An artificial rock rests on a cage of round steel ribs, 16 mm in diameter. This is the short post that holds a rib up. The rib lies level, with its axis 88 mm above the flat steel tube on which the post stands. The rib is joined to the post for good; the foot only stands on the tube.

Two of the four posts also pass through a tie plate 2 mm thick, by a 16.3 mm round hole. In one case the tie lies 40 mm above the foot, in the other right at the foot.

People sit on the rock, and a post can get up to 800 N from above. It is damp under there. Yearly need: 240.

The tie's 16.3 mm hole suits 16 mm round tube, the size of the ribs as well. With a 1 mm wall its section is 47 mm², so 800 N gives 17 MPa. Strength is no issue; the tube is simply the lightest that is still easy to weld. It is S355.

The tube is sawn 84 mm long, square at the foot, where it stands on a flat face. The top gets a round notch of 8 mm radius, 4 mm deep, whose floor lies 80 mm above the foot. The rib drops into it and sits at the right height without a jig. A flat end would touch the rib only along a line, and leave wide gaps to fill with weld. The post is painted after welding.

The model, in build123d:

```python
"""Rock post 80."""

import math
from functools import cache
from build123d import *

TROLLEY_W = 1000
TROLLEY_TOP = 150
TROLLEY_TUBE = 50
TUBE = 40
BASE_TOP = TROLLEY_TOP + TUBE
BASE_REAR = 470
FOOT_T = 4
SPINE_Z = 1000
PITCH = Vector(-270, 0, 1290)
YAW = Vector(-370, 0, 1335)  # on top of the yoke's deck
TAIL = Vector(780, 0, 900)  # on top of the tail's deck
SHOULDER = Vector(-120, 290, 1220)  # the right arm's flange
HIP = Vector(400, 140, SPINE_Z + TUBE)
LIMB_D, LIMB_WALL, LIMB_BEND = 32, 1.5, 70
FLANGE_T = 8
NECK_RISE = 37
NECK_BEAM = 30
NECK_BEAM_L = 545
TAIL_DIP = 12
TAIL_BEAM = 25
TAIL_BEAM_L = 620
HOOP_D, HOOP_STUBS, HOOP_BEND = 6, 8, 10
POST_H = 120
HUB_20 = 32
GUIDE_Y = 74
GUIDE_R = 18
SKULL, SKULL_TUBE, SKULL_WALL, SKULL_LAP, SKULL_BEND = [(-1050, 1838), (-1315, 1635)], 16, 1.5, 75, 40
TAIL_TUBE, TAIL_TUBE_WALL, TAIL_TUBE_END = 20, 1.5, [(1940, 767), (2070, 781)]
TORSO_ROOM = [(-440, 115, 10, 200), (-330, 206, -66, 280), (-200, 236, -106, 420), (-90, 245, -118, 480), (50, 224, -136, 445), (190, 194, -146, 385), (320, 178, -165, 290),
              (540, 200, -185, 200), (705, 176, -185, 136)]
COLLAR, COLLAR_RISE = (-311, 1363), 45  # the middle of the torso's mouth
COLLAR_ROOM = [(-175, 212, -326, 302), (-90, 196, -303, 266), (-35, 172, -258, 240), (5, 155, -216, 216)]
NECK_ROOM = [(70, 124, -100, 166), (165, 104, -80, 158), (275, 92, -84, 148), (385, 88, -98, 126), (590, 80, -130, 98)]
TAIL_ROOM = [(40, 136, -130, 124), (130, 118, -112, 112), (300, 90, -104, 80), (470, 66, -84, 56), (625, 40, -62, 28)]
TORSO_HOOPS, COLLAR_HOOP, NECK_HOOPS, TAIL_HOOPS = TORSO_ROOM[4:8], COLLAR_ROOM[2], NECK_ROOM[1:4], TAIL_ROOM[1:4]
HOOP_CORNER = 30
LEFT, RIGHT = -1, 1
STRIDE = Vector(-125, 55, 0)
WRIST, ELBOW = Vector(-262, -540, 540), Vector(-110, -715, 1125)  # left
LEG_Y = 290
KNEE, HOCK, HEEL = (305, 765), (535, 545), (BASE_REAR, 400)  # x and z
FINGERS = [  # tube, wall, corners of its path, bend radius, radius of the flesh at root and tip, bare tip
    (25, 2, [(20, 26), (130, 26), (1090, 350), (1574, 743)], (200, 900), (37, 20), 70),
    (20, 1.5, [(20, 0), (930, 0), (1667, 311)], (1000,), (26, 17), 60),
    (19, 1.2, [(20, -22), (70, -22), (190, -100), (965, -345), (1496, -185)], (100, 200, 400), (24, 16), 50)]
CAGE_D = 16
CAGE_WALL = 1
CAGE_BEND = 40
CAGE_NOTCH = 4
RIB_LOW, RIB_HIGH, ARCH_TOP = 238, 278, 262
RIB_LENGTHS = {"Long rock rib": 1260, "Short rock rib": 1080}
RIBS = [("Long rock rib", -645, -715, RIB_LOW, -575), ("Long rock rib", -520, -620, RIB_HIGH, -585), ("Short rock rib", -395, -523, RIB_HIGH, -590),
        ("Short rock rib", -235, -400, RIB_HIGH, -535), ("Short rock rib", 75, -90, RIB_HIGH, -495)]
ARCH = [(476, TROLLEY_TOP), (476, 212), (385, ARCH_TOP)]
CAGE_BARS = {"Crank guard": (392, (-420, -335, -250, 260, 340, 420)), "Rocker guard": (335, (-505, -165, 500)), "Rock bar": (RIB_HIGH, (-25, 95))}
GUARD_CROWN = (95, 190)


def way(degrees, length=1.0):
    return Vector(length * math.cos(math.radians(degrees)), length * math.sin(math.radians(degrees)))


def sided(v, side, stride=False):
    """A point or direction of the left side, on that side."""
    v = Vector(v)
    return v if side == LEFT else Vector(v.X, -v.Y, v.Z) + (STRIDE if stride else Vector())


def peg(a, b, d):
    a, b = Vector(a), Vector(b)
    return Solid.make_cylinder(d / 2, (b - a).length, Plane(a, z_dir=b - a))


def bent(points, radii, closed=False):
    """A path through the corners, each rounded by its radius."""
    points = [Vector(p) for p in points]
    corners = range(len(points)) if closed else range(1, len(points) - 1)
    radii = [radii] * len(corners) if isinstance(radii, (int, float)) else radii
    turns = []
    for k, r in zip(corners, radii):
        p = points[k]
        a, b = (points[k - 1] - p).normalized(), (points[(k + 1) % len(points)] - p).normalized()
        half = math.radians(a.get_angle(b)) / 2
        turns.append((p + a * (r / math.tan(half)), p + (a + b).normalized() * (r / math.sin(half) - r), p + b * (r / math.tan(half))))
    edges, here = [], turns[-1][2] if closed else points[0]
    for start, middle, end in turns:
        edges += [Edge.make_line(here, start), Edge.make_three_point_arc(start, middle, end)]
        here = end
    return Wire(edges if closed else [*edges, Edge.make_line(here, points[-1])])


X, Y, Z = Vector(1, 0, 0), Vector(0, 1, 0), Vector(0, 0, 1)


def frame(origin, x, z):
    return Plane(origin, x_dir=x, z_dir=z).location


def point(at, p):
    return (at * Pos(p)).position


def upright(p, y=0.0):
    """A point of the side view, in space."""
    return Vector(tuple(p)[0], y, tuple(p)[1])


def side_view(v):
    return Vector(v.X, v.Z)


NECK_ROOT, NECK_WAY = side_view(YAW) + Vector(-HUB_20 / 2, POST_H / 2), way(180 - NECK_RISE)
TAIL_ROOT, TAIL_WAY = side_view(TAIL) + Vector(HUB_20 / 2, POST_H / 2), way(-TAIL_DIP)
FOREARM_WAY = {side: (sided(ELBOW, side) - sided(WRIST, side, True)).normalized() for side in (LEFT, RIGHT)}
POST_BEND_Z = 330


def arm_path(side):
    foot = sided(WRIST, side, True) - FOREARM_WAY[side] * ((WRIST.Z - POST_BEND_Z) / FOREARM_WAY[side].Z)
    start = Vector(SHOULDER.X, side * (SHOULDER.Y + FLANGE_T), SHOULDER.Z)
    return [start, start + Y * (side * 85), sided(ELBOW, side), foot, Vector(foot.X, foot.Y, BASE_TOP + 2 * FOOT_T)]


def leg_path(side):
    return [Vector(HIP.X, side * (HIP.Y + FLANGE_T), HIP.Z), *(upright(p, side * LEG_Y) for p in (side_view(HIP), KNEE, HOCK, HEEL, (HEEL[0], BASE_TOP + 2 * FOOT_T)))]


def hoop_path(room, beam, up):
    """A ring of rod whose two ends come in to the beam, from above (up = 1) or below."""
    _, w, low, high = room
    w, near, far = w - HOOP_D / 2, (high if up > 0 else low) - up * HOOP_D / 2, (low if up > 0 else high) + up * HOOP_D / 2
    r = min(w - HOOP_CORNER, abs(far - near) / 2 - HOOP_D)
    half = [(HOOP_STUBS, up * beam / 2), (HOOP_STUBS, near), (w, near), (w, far)]
    return [Vector(x, y) for x, y in half + [(-x, y) for x, y in half[::-1]]], [HOOP_BEND, r, r, r, r, HOOP_BEND]


def collar_path():
    """A hoop just inside the torso's mouth, whose two ends run back to the neck post."""
    corners, radii = hoop_path(COLLAR_HOOP, 0, -1)
    middle = Vector(COLLAR) + way(180 - COLLAR_RISE, COLLAR_HOOP[0])
    hoop = [upright(middle + way(90 - COLLAR_RISE, p.Y), p.X) for p in corners[1:-1]]
    first, last = (Vector(PITCH.X - TUBE / 2, p.Y, p.Z) for p in (hoop[0], hoop[-1]))
    return [first, *hoop, last], radii


def skull_path():
    """It laps the top of the neck beam, rests on the eye plate, and ends in the snout."""
    start = NECK_ROOT + NECK_WAY * (NECK_BEAM_L - SKULL_LAP) + way(90 - NECK_RISE, (NECK_BEAM + SKULL_TUBE) / 2)
    return [start, start + NECK_WAY * ((SKULL[0][1] - start.Y) / NECK_WAY.Y), *map(Vector, SKULL)], SKULL_BEND


def tail_tube_path():
    under = TAIL_ROOT + way(-90 - TAIL_DIP, (TAIL_BEAM + TAIL_TUBE) / 2)
    return [under + TAIL_WAY * (TAIL_BEAM_L - 80), under + TAIL_WAY * (TAIL_BEAM_L + 200), *map(Vector, TAIL_TUBE_END)], 200


def rib_at(left, right):
    """The upright plane of a rib or arch: x along it to the right, y up from the floor, z to the rear."""
    along = Vector(right - left, TROLLEY_W - TROLLEY_TUBE)
    return frame(((left + right) / 2, 0, 0), along, along.cross(Z))


DRIVE_RIB = rib_at(*RIBS[-2][1:3])
GUARD_SPAN = point(DRIVE_RIB.inverse(), rib_at(*RIBS[-1][1:3]).position).Z


def guard_path(top):
    start, first, second, end = Vector(0, RIB_HIGH), *(Vector(x, top) for x in GUARD_CROWN), Vector(GUARD_SPAN, RIB_HIGH)
    short = CAGE_D / 2 - CAGE_NOTCH
    return [start + (first - start).normalized() * short, *([first, second] if top > RIB_HIGH else []), end + (second - end).normalized() * short]


def arch_path():
    return [Vector(-x, z) for x, z in ARCH] + [Vector(p) for p in ARCH[::-1]]


def guide_path():
    """Out from the post, under the hose and back over it."""
    out = GUIDE_Y + GUIDE_R + 1
    return [Vector(TUBE / 2, -GUIDE_R), Vector(out, -GUIDE_R), Vector(out, GUIDE_R), Vector(GUIDE_Y - 20, GUIDE_R)], 14


def jaw_bow_path():
    """In the jaw's own plane, from the stem's end."""
    return [Vector(-200, -52), Vector(-15, -28), Vector(-15, 28), Vector(-200, 52)], 14


def rod(points, radii, d, wall=0):
    """Bent rod or tube."""
    path = bent(points, radii)
    with BuildPart() as part:
        with BuildSketch(Plane(points[0], z_dir=Vector(points[1]) - Vector(points[0]))):
            Circle(d / 2)
            if wall:
                Circle(d / 2 - wall, mode=Mode.SUBTRACT)
        sweep(path=path)
    return part.part


def ring(outer, bore, z0, z1):
    with BuildPart() as part:
        with BuildSketch(Plane.XY.offset(z0)):
            Circle(outer / 2)
            Circle(bore / 2, mode=Mode.SUBTRACT)
        extrude(amount=z1 - z0)
    return part.part


RODS = {
    "Left arm tube": (arm_path(LEFT), LIMB_BEND, LIMB_D, LIMB_WALL), "Right arm tube": (arm_path(RIGHT), LIMB_BEND, LIMB_D, LIMB_WALL),
    "Left leg tube": (leg_path(LEFT), LIMB_BEND, LIMB_D, LIMB_WALL), "Right leg tube": (leg_path(RIGHT), LIMB_BEND, LIMB_D, LIMB_WALL),
    **{f"Torso hoop {'ABCD'[k]}": (*hoop_path(room, TUBE, 1 if k == 3 else -1), HOOP_D, 0) for k, room in enumerate(TORSO_HOOPS)},
    **{f"Neck hoop {'ABC'[k]}": (*hoop_path(room, NECK_BEAM, 1), HOOP_D, 0) for k, room in enumerate(NECK_HOOPS)},
    **{f"Tail hoop {'ABC'[k]}": (*hoop_path(room, TAIL_BEAM, -1), HOOP_D, 0) for k, room in enumerate(TAIL_HOOPS)},
    "Rock arch": (arch_path(), CAGE_BEND, CAGE_D, CAGE_WALL), **{name: (guard_path(CAGE_BARS[name][0]), CAGE_BEND, CAGE_D, CAGE_WALL) for name in ("Crank guard", "Rocker guard")},
    "Collar hoop": (*collar_path(), HOOP_D, 0), "Skull bow": (*skull_path(), SKULL_TUBE, SKULL_WALL),
    "Jaw bow": (*jaw_bow_path(), HOOP_D, 0), "Tail tube": (*tail_tube_path(), TAIL_TUBE, TAIL_TUBE_WALL), "Hose guide": (*guide_path(), HOOP_D, 0),
    **{name: ([*map(Vector, path[:-1]), Vector(path[-1]) - (Vector(path[-1]) - Vector(path[-2])).normalized() * bare], list(radii), d, wall)
       for name, (d, wall, path, radii, _, bare) in zip(("First finger tube", "Second finger tube", "Third finger tube"), FINGERS)},
}
CAGE_POSTS = {f"Rock post {length}": length for top in (RIB_LOW, ARCH_TOP, RIB_HIGH) for length in [top - CAGE_D // 2 - TROLLEY_TOP]}
CAGE_TUBES = {**RIB_LENGTHS, **{name: length + CAGE_NOTCH for name, length in CAGE_POSTS.items()}, "Rock bar": GUARD_SPAN - CAGE_D + 2 * CAGE_NOTCH}
CAGE_NOTCHES = {**{name: [Axis(Z * (length + CAGE_D / 2), X)] for name, length in CAGE_POSTS.items()}, "Rock bar": [Axis(Z * (z + CAGE_NOTCH - CAGE_D / 2), X) for z in (0, GUARD_SPAN)],
                **{name: [Axis((x, RIB_HIGH, 0), Z) for x in (0, GUARD_SPAN)] for name in ("Crank guard", "Rocker guard")}}


@cache
def make_cage_tube(name):
    stock = make_rod(name) if name in RODS else ring(CAGE_D, CAGE_D - 2 * CAGE_WALL, 0, CAGE_TUBES[name])
    return united([stock], [peg(rib.position - rib.direction * CAGE_D, rib.position + rib.direction * CAGE_D, CAGE_D) for rib in CAGE_NOTCHES.get(name, [])])


@cache
def make_rod(name):
    return rod(*RODS[name])


def united(solids, less=()):
    with BuildPart() as part:
        add(list(solids))
        if less:
            add(list(less), mode=Mode.SUBTRACT)
    return part.part


result = make_cage_tube('Rock post 80')
```
